Please design the thumb half of an eyelash curler, which also carries the fixed jaw. We need 500,000 a year, for damp bathrooms. Datum: the pivot, heights towards the jaws.

- Thumb, 14 mm thick: centre 43 mm below, 9 mm towards the eye.
- Lever: 2.4 mm thick and 4 mm wide at the pivot, with 0.15 mm side play. Its rivet is 2.3 mm, stepping to 2.0 mm in the right-hand side. Opening must stop when its nose points at the eye, 12° below square.
- Two posts, for 2.46 mm sleeves and a sliding carrier: 32 mm apart, leaning 11.5° away from the eye, 1.6 mm on the eye side at height 23.6 mm, straight from 26.5 to 43 mm.
- With the jaws open, a 1.5 mm wire link crosses between them at height 13 mm, 4.3 mm either side of the middle.

Loads: 10 N squeeze, 46 mm from the pivot; 50 N along the posts; 240 N on the stop.

The sleeves call for 2.4 mm round posts, so the whole part can be one length of 2.4 mm S355 wire, bent from post to post with the thumb loop in the middle. No joint is needed. Bare S355 would rust in a damp bathroom, so the handle is plated with bright nickel, then rose gold. The squeeze gives 10 × 46 / (2 × 1.36 mm³) = 170 MPa at most in the two strands.

At the pivot a round strand has no room for a hole. Each is coined to a flat 1.2 mm thick and 4 mm wide, about the wire's own area, which leaves 0.8 mm beside the 2.4 mm hole. The right-hand hole is 2.05 mm for the rivet's step. The flats lie to the outside and leave a 2.55 mm slot: the lever plus its play.

The same coining raises a 1 mm lug inside each flat, shaped to the nose's edge in its open position. Above the flats the strands spread into a fork wide enough for the link to pass. The post tips are chamfered 0.2 mm so that sleeves and carrier slide on.

The model, in CadQuery:

```python
"""Handle."""

import math

import cadquery as cq

WIRE, BEND_R = 2.4, 4.5
STRAND_X = 1.25  # the two strands lie side by side
FLAT_T, FLAT_W, FLAT_R = 1.2, 4, 0.4
FLAT_TAIL, STEP_AT, RUN_OUT = 4.8, 5.2, 7.8  # below the pivot: the full width ends, a step leads back to the round, the taper ends
LOOP_W, LOOP_H, LOOP_SHOULDER = 18.2, 30.8, 18.3
LOOP_R, SHOULDER_R = 12, 11
SIDE_PLAY = 0.075  # set by the rivet's shoulder
SLOT_X = FLAT_T + SIDE_PLAY  # inner face of a handle flat
CHEEK_X = SLOT_X + FLAT_T  # outer face
PIVOT_HOLE, TAIL_HOLE = 2.4, 2.05  # for the rivet's body, and for its tail in the right flat; 0.8 of metal stays beside them
HANDLE_L = 55.7
FLAT_TOP, TOP_RUN_OUT = 4, 7  # above the pivot: the flats narrow into the fork
LUG_H, LUG_W, LUG_END = 1, 1, 4.2  # the open stop: a lug coined inside each flat, on which the lever's nose lands
POST_X, POST_L, POST_LEAN = 16, 20.9, 11.5
FOOT_Z, FOOT_R = 5.3, 3
ELBOW_Y, ELBOW_Z, ELBOW_R = 1.6, 23.6, 6
TIP_CHAMFER = 0.2
HEAD = cq.Location((0, ELBOW_Y, ELBOW_Z), (1, 0, 0), POST_LEAN)  # z along the posts, from their elbows
CRANK = 36
NOSE_L = 12.6
SHUT_ANGLE = 21  # between the two shanks
OPEN_ANGLE = 45  # 7.8 mm of the carrier's travel


def loop_corners(y, bottom, side):
    """Corners (x, y, z, radius) of a finger loop, which crosses from the left strand to the right one."""
    out = y + side * LOOP_W
    return [(-STRAND_X, y, bottom, BEND_R), (-STRAND_X / 3, out, bottom, LOOP_R),
            (STRAND_X / 3, out, bottom + LOOP_SHOULDER, SHOULDER_R), (STRAND_X, y, bottom + LOOP_H, BEND_R)]


def mirrored(corners):
    return [(-x, y, z, r) for x, y, z, r in reversed(corners)]


def handle_corners():
    tip = (HEAD * cq.Location((POST_X, 0, POST_L))).toTuple()[0]
    right = [(STRAND_X, 0, FOOT_Z, FOOT_R), (POST_X, ELBOW_Y, ELBOW_Z, ELBOW_R), (*tip, 0)]
    return [*mirrored(right), *loop_corners(0, -HANDLE_L, 1), *right]


def round_wire(corners, d):
    points = [cq.Vector(*c[:3]) for c in corners]
    radii = [c[3] for c in corners[1:-1]]
    edges = []
    start = points[0]
    for before, corner, after, r in zip(points, points[1:], points[2:], radii):
        back = (before - corner).normalized()
        ahead = (after - corner).normalized()
        half = back.getAngle(ahead) / 2
        reach = r / math.tan(half)
        arc_start = corner + back * reach
        arc_middle = corner + (back + ahead).normalized() * (r / math.sin(half) - r)
        arc_end = corner + ahead * reach
        edges.append(cq.Edge.makeLine(start, arc_start))
        edges.append(cq.Edge.makeThreePointArc(arc_start, arc_middle, arc_end))
        start = arc_end
    edges.append(cq.Edge.makeLine(start, points[-1]))
    path = cq.Wire.assembleEdges(edges)

    section = cq.Plane(origin=points[0], xDir=(1, 0, 0), normal=points[1] - points[0])
    return cq.Workplane(section).circle(d / 2).sweep(path, transition="transformed")


def coined_flats(x, *above):
    """Both flats along z, x from the middle; they spread out of the round strands, and go on by the (z, width) above."""
    rows = [(STRAND_X, -RUN_OUT, FLAT_T), (x, -FLAT_TAIL, FLAT_W), *((x, *row) for row in above)]
    sections = [
        cq.Sketch().rect(FLAT_T, width).vertices().fillet(FLAT_R).moved(cq.Location((middle, 0, z)))
        for middle, z, width in rows
    ]
    return cq.Workplane("XY").placeSketch(*sections).loft(ruled=True).mirror("YZ", union=True)


def handle_wire():
    return round_wire(handle_corners(), WIRE).faces("%PLANE").edges().chamfer(TIP_CHAMFER)


slot = (
    cq.Workplane("XY", origin=(0, 0, -STEP_AT))
    .rect(2 * SLOT_X, 2 * FLAT_W)
    .extrude(ELBOW_Z)
)

lug_profile = (
    cq.Sketch()
    .push([(FLAT_W / 2 - LUG_W / 2, -LUG_END / 2)])
    .rect(LUG_W, LUG_END)
    .reset()
    .rect(FLAT_W, NOSE_L, angle=-SHUT_ANGLE - CRANK - OPEN_ANGLE, mode="s")
)
lugs = (
    cq.Workplane("YZ", origin=(SLOT_X - LUG_H, 0, 0))
    .placeSketch(lug_profile)
    .extrude(LUG_H + FLAT_T / 2)
    .mirror("YZ", union=True)
)

handle = (
    handle_wire()
    .union(coined_flats(SLOT_X + FLAT_T / 2, (FLAT_TOP, FLAT_W), (TOP_RUN_OUT, FLAT_T)))
    .cut(slot)
    .union(lugs)
)
for side, d in ((-1, PIVOT_HOLE), (1, TAIL_HOLE)):
    handle = handle.cut(cq.Workplane("YZ").circle(d / 2).extrude(side * CHEEK_X))

result = handle
```
